A rubber wiper on the end of a guide carriage needs a stiff backing, which is to be moulded into it. Design that backing.

Dimensions are from the rail's centre line and foot. The rail is 20 mm wide and 18 high, with side ridges from 12 mm up and a 13 mm waist below them. The waist is straight from 8.5 to 10.5 mm up. Below that the sides slope out at 45 degrees, to the full 20 mm at 5 mm up; above it they slope out at 45 degrees too, to 16 mm at 12 mm up, where the lower ball grooves begin. A ball groove runs along the upper and lower corner of each ridge and takes 2 mm off both faces there. Leave at least 1.5 mm all round the rail for the rubber lip.

Two M2 screws with 4 mm heads, at 11 mm to each side and 25 mm up, clamp the wiper to a plastic cap with about 500 N each. An M6 grease nipple passes through at the centre, also 25 mm up. The cap's face is 42.8 mm wide and runs from 6.1 to 29.3 mm up; stay inside it.

The rubber must bond to the surface. We use 400,000 a year.

Screw clamping and a firm edge for the lip call for metal, and the shape is flat, so this is a stamping in 0.76 mm DC01 steel. It is pierced, then blanked. A phosphate coat gives a key to a bonding agent, which goes on before moulding and holds the rubber; phosphate alone would let it peel.

The outline is 41.8 mm wide and runs from 6.1 to 29.1 mm up, inside the cap's face, with its corners cut by 1.8 mm. The opening stays 2 mm from the rail and crosses the rail's grooves with straight flats, because the rubber forms the fine contour.

The screw holes are 2.4 mm, so the 4 mm heads bear on steel. The port hole is 6.6 mm and clears the nipple's thread. Above it, 0.8 mm of metal remains, just over one sheet thickness, which is about the least that pierces cleanly.

The part in FreeCAD (millimetres):

```python
"""Seal plate."""

import math
import FreeCAD as App
import Part
from FreeCAD import Vector

RAIL_W, RAIL_H, RIDGE_Y = 20, 18, 12  # a ridge on each side, from RIDGE_Y to the top
WAIST_W, WAIST_Y, RAIL_GROOVE = 13, 8.5, 2  # the grooves lie this deep under the ridges' corners
BALL_D = 3.969  # the carriage's balls, which set the radius of the rail's grooves
RACE_R = 0.52 * BALL_D
HEIGHT = 30
SKIRT_Y = 6.1
SCREW_CLEAR = 2.4
END_SCREW_X, PORT_Y = 11, HEIGHT - 5
SEAL_W = 41.8
SEAL_TOP = 29.1
SEAL_CORNER = 1.8
PLATE_T, PLATE_GAP = 0.76, 2
PORT_CLEAR = 6.6


def both_sides(half):
    """Points of the +x side, followed by their mirror images in reverse order."""
    return [*half, *[(-x, y) for x, y in reversed(half)]]


END_SCREWS = [(x, PORT_Y) for x in (END_SCREW_X, -END_SCREW_X)]


def polygon_face(points):
    """The face inside a closed outline in the XY plane."""
    return Part.Face(Part.makePolygon([Vector(x, y, 0) for x, y in points + points[:1]]))


def rail_section(gap):
    """The rail's outline, grown by gap, with flats across the grooves."""
    mitre = gap * math.tan(math.radians(22.5))
    flank, waist = RAIL_W / 2 + gap, WAIST_W / 2 + gap
    mouth = RACE_R - (RACE_R - RAIL_GROOVE) * math.sin(math.radians(45))  # of a groove, from the ridge's corner
    edge, neck = mouth - mitre, RAIL_W / 2 - mouth
    half = [(RAIL_W / 2 - edge, RAIL_H + gap), (flank, RAIL_H - edge), (flank, RIDGE_Y + edge),
            (waist, RIDGE_Y - neck + WAIST_W / 2 - mitre), (waist, WAIST_Y + mitre),
            (flank, WAIST_Y - (RAIL_W - WAIST_W) / 2 + mitre), (flank, 0)]
    return polygon_face(both_sides(half))


def block_outline(width, top, corner):
    """The outline that body, caps and seals share: a rectangle from the skirts up, with cut corners."""
    half = [(width / 2 - corner, top), (width / 2, top - corner),
            (width / 2, SKIRT_Y + corner), (width / 2 - corner, SKIRT_Y)]
    return polygon_face(both_sides(half))


plate = block_outline(SEAL_W, SEAL_TOP, SEAL_CORNER).extrude(Vector(0, 0, PLATE_T))
rail = rail_section(PLATE_GAP).extrude(Vector(0, 0, PLATE_T))
holes = [Part.makeCylinder(SCREW_CLEAR / 2, PLATE_T, Vector(x, y, 0)) for x, y in END_SCREWS]
holes.append(Part.makeCylinder(PORT_CLEAR / 2, PLATE_T, Vector(0, PORT_Y, 0)))

result = plate.cut([rail, *holes])
Part.show(result)
```
